A sheet-metal port for a plug-in module stands on a switch board, and this piece closes it from below. Sizes in mm, back from the mouth and up from the board.

- The module slides on its top face, 0.6 up, and is pressed down with 14 N.
- Side walls, 0.25 thick stainless 304, have outer faces 19.15 apart. They end 0.6 up as far as 9.3 back, and 0.85 up behind that.
- Legs 2 wide run down the walls to the board: left at 13.2, 22.2, 31.2 and 40.2; right, 4.5 further back.
- Catches lean 0.35 out of the walls, tips up, 2.95 high: left at 26.7 and 35.7, right at 31.2 and 40.2.
- A connector starts at 45.0. The floor must touch the board's earth just before it.
- Six spring tails, 0.9 wide at 2.9 pitch, need openings at 8.3.
- It goes on from below. 200,000 a year.

Only 0.6 mm lies between the board and the module's sliding face. Strip of 0.25 mm leaves 0.35 mm underneath. I take stainless 304 like the walls, so that it can be laser welded to them, and stamp it in a progressive die.

The first 9.3 mm is as wide as the cage, and the walls stand on it. Behind that the plate narrows to 17.8 mm, so the walls can spring inward while the floor is pushed on. Its flanges pass outside the walls, and their bends are slotted round the legs. Tabs rise between the legs; their tips flare 20° to lead the walls in, and windows in them snap over the four catches. That holds the floor for welding.

At the rear, four fingers 6.8 mm long and 1.5 mm wide slope 3° down to the board. This is their seated shape; the die has to bend them about 2.5° further to give them contact force. The board then pushes each tip back 0.3 mm, with about 1 N, and stresses the root to about 460 MPa. Annealed 304 yields at about 210 MPa and would take a set, so the strip must be rolled to spring temper, to yield at 760 MPa or more. The plate ends at 44.2 mm, 0.8 mm before the connector.

The model, in CadQuery:

```python
"""Floor. The mouth is at x = 0, and places back from it are negative; z = 0 is the plate's underside, 0.35 above the board. Seen from the mouth, left is -y."""

from math import cos, radians, sin
import cadquery as cq

T, R = 0.25, 0.25  # strip, and inside radius of its folds
LAP = 0.02
CORNER = 0.15
EDGE_BREAK = 0.05  # brushed onto the floor's cut edges: a fifth of the strip
PORT_W = 18.65
SIDE = PORT_W / 2 + T
STOP_X = -47.9
REAR_X = STOP_X - 10.4 - T  # room for the QSFP connector, which is 5.35 high
SLIT, LANCE_R = 0.3, 1  # round each lanced tab, and at its root
LOCK_Z = 2.6
LOCK_L = 1.4
LOCK_W = 1.2
LOCK_PLAY = 0.2
NEAR, FAR = -1, 1
PEG_X, PIN_PITCH = REAR_X + T / 2 + 10.6, 9  # the footprint's datum: the connector's pegs, 10.6 before the rear pins
PIN_XS = {NEAR: [PEG_X + 7.6 + i * PIN_PITCH for i in (3, 2, 1, 0)] + [PEG_X - 3.1]}
PIN_XS[FAR] = [x - PIN_PITCH / 2 for x in PIN_XS[NEAR]]
LEG_W = 2
NOSE_X, FLOOR_X, FLOOR_W = -9.3, -44.2, 17.8  # behind the nose it is narrow, so that the walls can spring in at the locks
FLANGE_X, FLANGE_Z, FLANGE_H, TAB_H = NOSE_X - SLIT, 1, 2.4, 3.3
FLARE, FLARE_ANGLE = 0.4, 20  # at the tabs' tips: it leads the walls in
EARTH_FINGERS, EARTH_PITCH, EARTH_L, EARTH_W, EARTH_ANGLE = 4, 4, 6.8, 1.5, 3  # they press on the board before the connector
FINGER_PITCH = 2.9
WIDE_FINGERS = 6
SLOT_X, SLOT_L, SLOT_W = -8.3, 1.4, 1.2  # openings in which the spring tails slide
X, Y, Z = cq.Vector(1, 0, 0), cq.Vector(0, 1, 0), cq.Vector(0, 0, 1)


def bent(start, heading, toward, width, flat, angle, radius, end):
    """A strip whose middle runs from start through a flat and a fold of this inside radius to a last flat."""
    turn = radians(angle)
    outer = radius + T

    def at(r, a, along=0):
        return (
            flat + r * sin(a) + along * cos(a),
            radius + T / 2 - r * cos(a) + along * sin(a),
        )

    return (
        cq.Workplane(cq.Plane(start, heading, heading.cross(toward)))
        .workplane(offset=-width / 2)
        .moveTo(0, -T / 2)
        .lineTo(*at(outer, 0))
        .threePointArc(at(outer, turn / 2), at(outer, turn))
        .lineTo(*at(outer, turn, end))
        .lineTo(*at(radius, turn, end))
        .lineTo(*at(radius, turn))
        .threePointArc(at(radius, turn / 2), at(radius, 0))
        .lineTo(0, T / 2)
        .close()
        .extrude(width)
    )


def lock_xs(side):
    """The walls' catches lie midway between the legs."""
    return [x - PIN_PITCH / 2 for x in PIN_XS[side][1:3]]


def flange(s):
    """One side's folded tabs, the band that joins them, and the windows that catch on the locks."""
    pins, flange_y = PIN_XS[s][:4], s * (SIDE + LAP + T / 2)
    tabs = list(zip([FLANGE_X] + [x - LEG_W / 2 - SLIT for x in pins], [x + LEG_W / 2 + SLIT for x in pins]))  # front and rear edges
    rear = tabs[-1][1]
    wall = cq.Workplane("XY", origin=(rear, flange_y, FLANGE_Z)).box(
        FLANGE_X - rear, T, FLANGE_H - FLANGE_Z, centered=(False, True, False)
    )
    for a, b in tabs:
        wall = wall.union(
            bent(((a + b) / 2, s * FLOOR_W / 2, T / 2), Y * s, Z, a - b,
                 SIDE + LAP - R - FLOOR_W / 2, 90, R, TAB_H - T - R)
        )
    for a, b in tabs[1:]:
        wall = wall.union(
            bent(((a + b) / 2, flange_y, TAB_H - T), Z, Y * s, a - b, T, FLARE_ANGLE, R, FLARE)
        )
    wall = (
        wall.edges("|Y")
        .filter(lambda e: FLANGE_Z - LAP < e.Center().z < FLANGE_H + LAP)
        .fillet(CORNER)
    )
    window_h = LOCK_L + 2 * LOCK_PLAY
    windows = (
        cq.Workplane("XZ", origin=(0, flange_y + T, 0))
        .pushPoints([(x, LOCK_Z + LOCK_PLAY - window_h / 2) for x in lock_xs(s)])
        .rect(LOCK_W + 2 * SLIT, window_h)
        .extrude(2 * T)
        .edges("|Y")
        .fillet(CORNER)
    )
    return wall.cut(windows)


def floor_stamping():
    """Open at the rear for the host's connector."""
    nose = cq.Workplane("XY", origin=(NOSE_X, 0, 0)).box(-NOSE_X, 2 * SIDE, T, centered=(False, True, False))
    floor = (
        cq.Workplane("XY", origin=(FLOOR_X, 0, 0))
        .box(-FLOOR_X, FLOOR_W, T, centered=(False, True, False))
        .union(nose)
        .edges("|Z")
        .fillet(CORNER)
    )
    slots = (
        cq.Workplane("XY", origin=(SLOT_X, 0, 0))
        .rarray(1, FINGER_PITCH, 1, WIDE_FINGERS)
        .rect(SLOT_L, SLOT_W)
        .extrude(T)
        .edges("|Z")
        .fillet(CORNER)
    )
    floor = floor.cut(slots)
    for s in (NEAR, FAR):
        floor = floor.union(flange(s))

    # the earth fingers, lanced out of the floor
    root_x = FLOOR_X + EARTH_L + SLIT
    opening_l = EARTH_L + 2 * SLIT
    openings = (
        cq.Workplane("XY", origin=(root_x - opening_l / 2, 0, 0))
        .rarray(1, EARTH_PITCH, 1, EARTH_FINGERS)
        .rect(opening_l, EARTH_W + 2 * SLIT)
        .extrude(T)
        .edges("|Z")
        .fillet(CORNER)
    )
    floor = floor.cut(openings)
    angle = radians(EARTH_ANGLE)
    flat = (EARTH_L - (LANCE_R + T) * sin(angle)) / cos(angle)
    finger = bent((root_x, 0, T / 2), -X, -Z, EARTH_W, SLIT, EARTH_ANGLE, LANCE_R, flat)
    for i in range(EARTH_FINGERS):
        floor = floor.union(finger.translate((0, (i - (EARTH_FINGERS - 1) / 2) * EARTH_PITCH, 0)))
    return floor


def is_outside(face):
    """Whether a face belongs to the skin under the floor and on the outside of its flanges."""
    centre, normal = face.Center(), face.normalAt()
    if centre.z < LAP and normal.z < -0.9:
        return True
    side = 1 if centre.y > 0 else -1
    return centre.x < FLANGE_X and side * centre.y > FLOOR_W / 2 + LAP and side * normal.y > 0.5


stamping = floor_stamping()

# the skin's rim: the edges that only one of its faces has
skin_edges = [edge for face in stamping.faces().vals() if is_outside(face) for edge in face.Edges()]
rim = [edge for edge in skin_edges if sum(edge.isSame(other) for other in skin_edges) == 1]

result = stamping.newObject(rim).chamfer(EDGE_BREAK)
```
